Three joints of a desktop arm have a motor barrel right above the gearbox, so the gearbox must be closed first, in a housing of its own. Make 300 a year. Heights are from its open mouth.

Inside: a bearing ring Ø58 × 7, tight, to 7.3. Gear discs roll in 33 round teeth, Ø3 on Ø57, part of this piece, to 16.6. A 100 N wave spring, Ø46 to Ø51.6, lies from 18.6 to 20.1. A second ring, Ø52 × 7, above it must slide. A fixed Ø40 hub enters from above.

Outside: the barrel's column presses over it. The socket is Ø64 and ends in a 45° cone from 24 to 27. Keys 8 wide and 2.5 deep stand in it from 16 up, at 195°, 255° and 315°. M3 screws come in radially at 20, at 15°, 75° and 135°.

Peak torque is 11.5 N m.

The socket gives the outside and the gearbox the inside; what is left to settle is how each fit survives printing. It is PLA, 27 high, printed mouth up so that the lower seat and the teeth open upward.

Around the lower ring the wall is 3 mm. That seat has nine crush ribs, since a plain printed bore varies too much to hold a ring. Nine more ribs on the lower 15 mm of the outside grip the socket, and the cone at the top stops the press. The upper seat is Ø52.1, so the spring can still move its ring. A 2 mm lip between the two, open to Ø46, carries the spring and passes the hub. With the mouth up, its spring face hangs 3 mm inward over the upper seat, so it is printed on support from the bed, which is cleaned off before the spring goes in.

Three keyways take the torque, 124 N each at 11.5 N m, so the screws only hold the column down. These go into short brass inserts in radial holes 4.6 deep, which leave 1.3 mm to the upper bearing seat.

The model, in build123d:

```python
"""Reducer housing."""

import functools
import math
from build123d import *

LEAD_IN = 0.4
PRESS = 0.06  # interference of plain printed seats, on the diameter, or half of it where walls are thin; set by a test print, and what sits in them lies between shoulders
RIBS, RIB_D, RIB_H = 9, 1.6, 0.2  # crush ribs take up the printer's scatter in the pressed seats that carry a link
INSERT_D = 4
SHORT_INSERT_L = 4
TEETH = 33  # also the gear ratio; the discs have one lobe less
TOOTH_PCD = 57
TOOTH_D = 3
TOOTH_BLEND = 0.5
DISC_T = 4
DISC_GAP = 0.35
COLLAR_T = 0.6
LOWER_BEARING, UPPER_BEARING = (45, 58, 7), (40, 52, 7)  # 6809 and 6808: bore, outside, width
JOINT_GAP, CUP_BORE_D, COVER_SEAT_D = 0.5, 60, 59.4  # TEETH_Z to UPPER_TOP count from the fixed plate under the mouth, JOINT_GAP below it; the other two sizes are for cups with a separate cover, not this one
FOOT_T = 0.8
LIP_T = 2
LIP_D = 46
SPRING_H = 1.5
UPPER_PLAY = 0.1
TEETH_Z = FOOT_T + LOWER_BEARING[2]
DISC_Z = (TEETH_Z + DISC_GAP, TEETH_Z + DISC_GAP + DISC_T + COLLAR_T)
COVER_Z = DISC_Z[1] + DISC_T + DISC_GAP
SPRING_Z = COVER_Z + LIP_T
UPPER_Z = SPRING_Z + SPRING_H
UPPER_TOP = UPPER_Z + UPPER_BEARING[2]
HOUSING_D, HOUSING_H, HOUSING_CONE, HOUSING_RIB_L = 64, 27, 3, 15
HOUSING_KEY, HOUSING_KEY_Z, HOUSING_KEY_ANGLES = (8, 2.5), 16, (195, 255, 315)  # width, depth
HOUSING_SCREW_Z = 20
HOUSING_SCREW_ANGLES = (15, 75, 135)
HOUSING_SCREWS = [Rot(0, 0, angle) * Pos(0, 0, HOUSING_SCREW_Z) * Rot(0, 90, 0) for angle in HOUSING_SCREW_ANGLES]


def turned(*outline):
    """A body of revolution about z, from (radius, height) corners."""
    with BuildPart() as body:
        with BuildSketch(Plane.XZ):
            Polygon(*outline, align=None)
        revolve(axis=Axis.Z)
    return body.part


def blind_hole(d, depth):
    """A hole down from z = 0, with a lead-in."""
    return turned((0, 0), (0, -depth), (d / 2, -depth), (d / 2, -0.3), (d / 2 + 0.3, 0))


def crush_ribs(d, low, high, in_bore, count=RIBS, proud=RIB_H):
    """Ribs that stand proud of a seat of that diameter, and taper off at both ends."""
    rib, back = RIB_D / 2, (RIB_D / 2 - proud) * (1 if in_bore else -1)
    with BuildPart() as ribs:
        with PolarLocations(d / 2 + back, count):
            add(turned((0, low + 0.5), (rib / 2, low + 0.5), (rib, low + 1.5), (rib, high - 1.5), (rib / 2, high - 0.5), (0, high - 0.5)))
    return ribs.part


@functools.cache
def reducer_room(top, with_cover=True):
    """Inside of a cup, from its mouth up: lower bearing seat, ring teeth with a lead-in, then the lip and the upper bearing's seat. Other cups take a separate cover there, for which with_cover makes room."""
    seat, tips, teeth, step = LOWER_BEARING[1] / 2, (TOOTH_PCD - TOOTH_D) / 2, TEETH_Z - JOINT_GAP, COVER_Z - JOINT_GAP
    with BuildPart() as room:
        add(turned((0, 0), (seat + LEAD_IN, 0), (seat, LEAD_IN), (seat, teeth), (0, teeth)))
        add(crush_ribs(LOWER_BEARING[1], 0, teeth, in_bore=True), mode=Mode.SUBTRACT)
        with BuildSketch(Plane.XY.offset(teeth)) as ring:
            Circle(TOOTH_PCD / 2)
            with PolarLocations(TOOTH_PCD / 2, TEETH):
                Circle(TOOTH_D / 2, mode=Mode.SUBTRACT)
            fillet([v for v in ring.vertices() if math.hypot(v.X, v.Y) > TOOTH_PCD / 2 - 0.1], TOOTH_BLEND)
        extrude(amount=step - teeth)
        add(turned((0, teeth), (tips + LEAD_IN, teeth), (tips - LEAD_IN, teeth + 2 * LEAD_IN), (0, teeth + 2 * LEAD_IN)))
        if with_cover:
            cover, bore, end = COVER_SEAT_D / 2, CUP_BORE_D / 2, UPPER_TOP - JOINT_GAP
            add(turned((0, step), (cover, step), (cover, end), (bore, end + 1), (bore, top), (0, top)))
        else:
            upper = (UPPER_BEARING[1] + UPPER_PLAY) / 2
            add(turned((0, step), (LIP_D / 2, step), (LIP_D / 2, step + LIP_T), (upper, step + LIP_T), (upper, top - LEAD_IN), (upper + LEAD_IN, top), (0, top)))
    return room.part


@functools.cache
def housing_form(grow=0.0):
    """Outside of a reducer housing, and so the socket in the barrel's column: a cone to stop on, and three keyways that carry the torque."""
    radius, (width, depth) = HOUSING_D / 2, HOUSING_KEY
    with BuildPart() as form:
        add(turned((0, 0), (radius + grow, 0), (radius + grow, HOUSING_H - HOUSING_CONE - grow), (radius - HOUSING_CONE, HOUSING_H), (0, HOUSING_H)))
        for angle in HOUSING_KEY_ANGLES:
            with BuildSketch(Plane.XZ.rotated((0, 0, angle))):
                Polygon((radius + 1, HOUSING_KEY_Z - 1), (radius + 1, HOUSING_H), (radius - depth, HOUSING_H), (radius - depth, HOUSING_KEY_Z + depth), align=None)
            extrude(amount=width / 2, both=True, mode=Mode.SUBTRACT)
    return form.part


with BuildPart() as housing:
    add(housing_form(PRESS / 4))
    add(crush_ribs(HOUSING_D, 0, HOUSING_RIB_L, in_bore=False))
    add(reducer_room(HOUSING_H, with_cover=False), mode=Mode.SUBTRACT)
    with Locations(*[place * Pos(0, 0, HOUSING_D / 2 + 0.1) for place in HOUSING_SCREWS]):
        add(blind_hole(INSERT_D, SHORT_INSERT_L + 0.7), mode=Mode.SUBTRACT)

result = housing.part
```
